At each end of a drone's spray boom a rigid tube hangs down to the nozzle. This part holds it there and closes its upper end.

- The origin is where the boom's axis crosses the hanging tube's; x runs outward along the boom, y up.
- Boom: 14 mm carbon tube, ending at x 19. A 6 mm hose comes out of its open end and must stay free.
- Hanging tube: 20 mm outside, its open top at y -36. It is full of spray liquid at 3 bar, at most 4 bar.
- The tube's angle round the boom is set at assembly, then fixed. The boom's wall must not be drilled.
- Crop chemicals touch it inside and out.
- Two per drone, 4,000 a year.

Pressure is the main load. At 4 bar the liquid pushes the 20 mm tube out with 126 N. A socket 26 mm deep gives 1,630 mm² of bond, so the adhesive sees 0.08 MPa. The socket is blind, which closes the tube, and a 1.2 mm ledge sets its depth.

On the boom sits a collar 60 mm long with 2.4 mm of wall, reamed to 14.2 mm right through, so the hose leaves by the open end. At the inner end a slit 16 mm long and 1.4 mm wide runs between two ears. One M3 screw pinches them, which fixes the angle without a hole in the carbon.

PA6-GF30 is stiff enough to pinch and moulds on three core pins. Above the ledge the neck is hollow, which avoids a thick lump that would sink. It stops 2.5 mm short of the boom's bore, so liquid can't reach the boom.

CAD program (FreeCAD, mm):

```python
"""Tip elbow."""

import math
import FreeCAD as App
import Part
from FreeCAD import Vector

DRAFT = 2
BORE_DRAFT = 0.6
GLUE_GAP = 0.1
RUN_GAP = 0.2
CLEAR = {2: 2.4, 3: 3.4, 4: 4.5, 5: 5.5}
BOOM_D = 14
TIP_OVERHANG = 19
DROP_D = 20
DROP_SOCKET = 26
ELBOW = dict(inward=41, outward=TIP_OVERHANG, floor=36)
PINCH_Y, PINCH_EAR, PINCH_SLIT, PINCH_IN = 12.5, 4, 1.4, 8

ORIGIN = Vector(0, 0, 0)
X, Z = Vector(1, 0, 0), Vector(0, 0, 1)


def tan(angle):
    return math.tan(math.radians(angle))


def outline(x0, x1, y0, y1, z, radius):
    """A rectangle with rounded corners at height z."""
    corners = [
        (x1 - radius, y0 + radius, 270),
        (x1 - radius, y1 - radius, 0),
        (x0 + radius, y1 - radius, 90),
        (x0 + radius, y0 + radius, 180),
    ]
    arcs = [Part.makeCircle(radius, Vector(x, y, z), Z, a, a + 90) for x, y, a in corners]
    edges = []
    for k, arc in enumerate(arcs):
        following = arcs[(k + 1) % 4]
        edges += [arc, Part.makeLine(arc.Vertexes[-1].Point, following.Vertexes[0].Point)]
    return Part.Wire(edges)


def block(x0, x1, y0, y1, height, draft, radius):
    """A block of the given plan at z = 0, which narrows toward its top by the draft."""
    inset = height * tan(draft)
    base = outline(x0, x1, y0, y1, 0, radius)
    top = outline(x0 + inset, x1 - inset, y0 + inset, y1 - inset, height, radius - inset)
    return Part.makeLoft([base, top], True, True)


def turned(points, radii=None):
    """A solid of revolution about z through (radius, z) points; radii rounds the corners that it numbers."""
    corners = [Vector(r, 0, z) for r, z in points]
    solid = Part.Face(Part.makePolygon(corners + corners[:1])).revolve(ORIGIN, Z, 360)
    for k, radius in (radii or {}).items():
        r, z = points[k]
        rim = [
            e for e in solid.Edges
            if isinstance(e.Curve, Part.Circle)
            and abs(e.Curve.Radius - r) < 1e-4
            and abs(e.Curve.Center.z - z) < 1e-4
        ]
        solid = solid.makeFillet(radius, rim)
    return solid


def pinch_slit(inward):
    return Part.makeBox(2 * PINCH_IN + 1, PINCH_Y + 6, PINCH_SLIT, Vector(-inward - 1, 0, -PINCH_SLIT / 2))


def drop_tee(inward, outward, floor):
    """A slit collar along x on the boom, with a blind socket for the drop tube toward -y."""
    mouth, ear, r = floor + DROP_SOCKET, PINCH_IN - inward, (DROP_D + GLUE_GAP) / 2
    socket = turned([(0, 0), (8, 0), (8, 6), (r + 2.5, 12), (r + 2.5, mouth), (0, mouth)], {3: 3})
    hollow = turned([(0, 9.6), (6.5, 9.6), (r - 1.5, 12), (r - 1.2, floor), (r, floor), (r + DROP_SOCKET * tan(BORE_DRAFT), mouth), (0, mouth)])
    collar = Part.makeCylinder((BOOM_D + 5) / 2, inward + outward, Vector(-inward, 0, 0), X)
    lug = block(ear - 6, ear + 6, 4, PINCH_Y + 4, PINCH_EAR, DRAFT, 3)
    body = collar.multiFuse([socket.rotated(ORIGIN, X, 90), lug, lug.mirror(ORIGIN, Z)]).removeSplitter()
    screw = Part.makeCylinder(CLEAR[3] / 2, 2 * PINCH_EAR, Vector(ear, PINCH_Y, -PINCH_EAR))
    return body.cut(hollow.rotated(ORIGIN, X, 90)).cut(pinch_slit(inward)).cut(screw)


def boom_seat(size):
    return Part.makeCylinder((BOOM_D + RUN_GAP) / 2, size["inward"] + size["outward"] + 1, Vector(size["outward"], 0, 0), Vector(-1, 0, 0))


blank = drop_tee(**ELBOW)
holes = boom_seat(ELBOW)

result = blank.cut(holes).removeSplitter()
Part.show(result)
```
